- Holds two track rails at their gauge and, at most places, holds the track down.
- Rails: 40 mm square bars, centres 660 mm apart, steel, undersides on one level (the datum).
- Wheel flanges run beside the rails, down to 32 mm above the datum, and pass over the ends of this part.
- At six of nine places there are two M10 tapped holes below, 540 mm apart, centred between the rails, in a face at datum level; at two of the six that face is an 8 mm floor plate with 11 mm holes, and the threads start beneath it. At the other three there are no threads below.
- A 450 kg carriage runs on the track; its flanges may push a rail sideways with 500 N.
- Outdoors, walked on, taken apart for each move.
- 270 a year.

The flanges set the height. They come down to 32 mm, so the tie is 30 mm high, lies flush with the rails' undersides and clears them by 2. It is 620 mm long, exactly the space between the rails' inner faces: set between them, it gauges the track while it is welded.

The width is 40 mm. That takes an 11 mm hole with 14.5 mm of metal on each side and sets the welds 40 mm apart, which keeps the track square. The welds run up the tie's two sides, 30 mm each, and keep the rail upright. None goes on top, where the flanges leave only 2 mm, or underneath, where the track lies on its supports. 500 N sideways at the rail's top edge acts 25 mm above the tie's middle and bends it with 12.5 N m. With the direct load that is under 4 MPa in the bar, even across a bolt hole, and under 20 MPa in welds with a 3 mm throat, so mild steel is ample; the bar is this heavy for the bolts and for boots.

Two holes 540 mm apart meet the tapped holes below. The three ties with no threads below have them as well, so that there is one piece to saw and one drill jig for all 270. Painted with the track section after welding.

The model, in FreeCAD:

```python
"""Wide tie. The origin is the middle of the bar; the datum, its underside, is at z = -15."""

import FreeCAD as App
import Part
from FreeCAD import Vector

BOTH = (-1, 1)
CLEAR = {3: 3.4, 4: 4.5, 5: 5.5, 6: 6.6, 8: 9, 10: 11, 12: 13.5, 16: 17.5}  # clearance holes, ISO 273

RAIL = 40
LEFT_GAUGE = 660
TIE = (40, 30)
TIE_BOLT_IN = 60


def holes(shape, points, d, depth):
    return shape.cut([Part.makeCylinder(d / 2, depth, Vector(*p)) for p in points])


gauge = LEFT_GAUGE
length = gauge - RAIL

part = Part.makeBox(length, TIE[0], TIE[1], Vector(-length / 2, -TIE[0] / 2, -TIE[1] / 2))
part = holes(part, [(s * (gauge / 2 - TIE_BOLT_IN), 0, -TIE[1] / 2) for s in BOTH], CLEAR[10], TIE[1])

result = part
Part.show(result)
```
